We need a holder for each leg of a patient lift's removable knee support: two per machine, 2,000 a year. The leg is a level steel tube of 28 mm outside diameter that slides in from the user's side and is held by an upright M8 bolt.

The holder is welded along the inner face of a 6 mm upright plate. Measure from the holder's front end, on its axis. The plate's edge is 82 mm back. A pivot boss of 32 mm diameter crosses over the holder, 35 mm back and 36 mm above the axis, and the bolt's head must clear it. The leg's front end comes to 14 mm.

The user's knees push 200 N on each leg, 355 mm above the axis, toward the front. The support comes off for cleaning, so the leg must slide freely after painting.

A standard pipe is already the right shape. DN25 pipe, 33.7 x 2.3 mm, has a 29.1 mm bore, which leaves 1.1 mm of play on the 28 mm leg: enough for two coats of paint, if the bore is smooth. Welded pipe has a bead along its seam inside, which can use up that play and jam the leg, so the pipe must be ordered with this bead removed. I saw it to 136 mm and drill it once.

The leg is then held over 122 mm. The knees' 200 N x 355 mm makes 71 N m, and the pipe runs 54 mm past the plate's edge. If it carried the whole moment there, the stress would be 71,000 / 1,670 = 43 MPa, so S235 is ample.

The 9 mm cross hole for the M8 bolt lies 70 mm from the front end. That puts it 35 mm behind the pivot boss's axis, so a 13 mm bolt head clears the boss by about 15 mm. The pipe's top passes 3 mm under the boss.

CAD program (CadQuery, mm):

```python
"""Knee socket, drawn standing: z runs back from its front end, and x points up on the machine.

The start, end and bolt places count from a point 44 mm in front of the holder.
"""

import cadquery as cq

clearance = {3: 3.4, 4: 4.5, 5: 5.5, 6: 6.6, 8: 9, 10: 11}
socket_d, socket_wall, socket_start, socket_end, knee_bolt_x = 33.7, 2.3, 44, 180, 114  # DN25 pipe


def round_tube(d, tube_wall, length):
    return cq.Workplane("XY").circle(d / 2).circle(d / 2 - tube_wall).extrude(length)


knee_bolt_hole = (
    cq.Workplane("YZ", origin=(0, 0, knee_bolt_x - socket_start))
    .circle(clearance[8] / 2)
    .extrude(socket_d, both=True)
)

socket = round_tube(socket_d, socket_wall, socket_end - socket_start).cut(knee_bolt_hole)

result = socket
```
